- Keeps the lower run of a drive chain off an aluminium hull floor when it sags. 12 a year.
- Datum: the floor, directly under the axle sprocket's centre.
- Chain: 06B, with 6.35 mm rollers, 5.8 mm between the inner plates, plates 8.2 mm high and pins 13.5 mm long. Taut, its rollers pass 2.4 mm above the floor.
- The motor sprocket is 142.9 mm forward, and can move another 7 mm forward to take up wear.
- Room: the motor's bracket hangs 3 mm above the floor from 116 mm forward. A cross member stands 36 mm behind the datum, the hull wall 21 mm outboard, and a motor driver 23 mm inboard.
- Chain speed 0.5 m/s; only the chain's weight rests on it. Some grease and grit.

With 2.4 mm under the rollers and 3 mm under the bracket, only a thin strip fits. Acetal, 2 mm thick, slides well against steel and leaves 0.4 mm below a taut chain.

The chain should rest on its rollers, not scrape on its plates. A 5 mm rib fits between the inner plates. The plates hang 0.9 mm below the rollers, so the grooves beside the rib are 1.2 mm deep; at 5 mm wide they reach 2 mm beyond the outer plates.

The strip runs from 30 mm behind the axle to 159 mm ahead, one pitch beyond the motor's foremost place. It reaches 21 mm inboard for three M4 screws beside the chain, the foremost one behind the bracket. The outline and holes are laser-cut, and the grooves milled on a flat board.

The part in OpenSCAD (millimetres):

```openscad
// Right chain guide.

$fn = 96;

CLEAR_4 = 4.5;
SIDES = [-1, 1];
RING_SPACER = 14;
DRIVE_PITCH = 9.525;
DRIVE_LINKS = 15;
DRIVE_SPROCKET_L = 20;
TAKE_UP = 7;
GUIDE_T = 2;
GUIDE_Y = [87, 118];
GUIDE_RIB = 5;
GUIDE_GROOVE = [5, 1.2];
GUIDE_BOLT_Y = 93;
GUIDE_BOLT_X = [34, 24];  // the screws lie so far behind motor and axle
TUB_Y = 132;

MOTOR_X = -DRIVE_LINKS * DRIVE_PITCH;
CHAIN_Y = TUB_Y - RING_SPACER - DRIVE_SPROCKET_L / 2;
GAPS = 2;
BOLT_STEP = (GUIDE_BOLT_X[1] - MOTOR_X - GUIDE_BOLT_X[0]) / GAPS;
GUIDE_BOLTS = [for (k = [0:GAPS]) [GUIDE_BOLT_X[1] - k * BOLT_STEP, GUIDE_BOLT_Y - CHAIN_Y]];

eps = 0.01;

// It lies on the floor under the whole lower run, whose rollers ride on the rib between its grooves. Its origin lies under the axle sprocket.
module chain_guide() {
    wide = GUIDE_GROOVE[0];
    deep = GUIDE_GROOVE[1];
    front = MOTOR_X - TAKE_UP - DRIVE_PITCH;
    rear = GUIDE_BOLT_X[1] + 6;

    difference() {
        translate([front, GUIDE_Y[0] - CHAIN_Y, 0])
            cube([rear - front, GUIDE_Y[1] - GUIDE_Y[0], GUIDE_T]);

        for (side = SIDES)
            translate([front - eps, side * (GUIDE_RIB + wide) / 2 - wide / 2, GUIDE_T - deep])
                cube([rear - front + 2 * eps, wide, deep + eps]);

        for (p = GUIDE_BOLTS)
            translate([p[0], p[1], -eps])
                cylinder(d = CLEAR_4, h = GUIDE_T + 2 * eps);
    }
}

chain_guide();
```
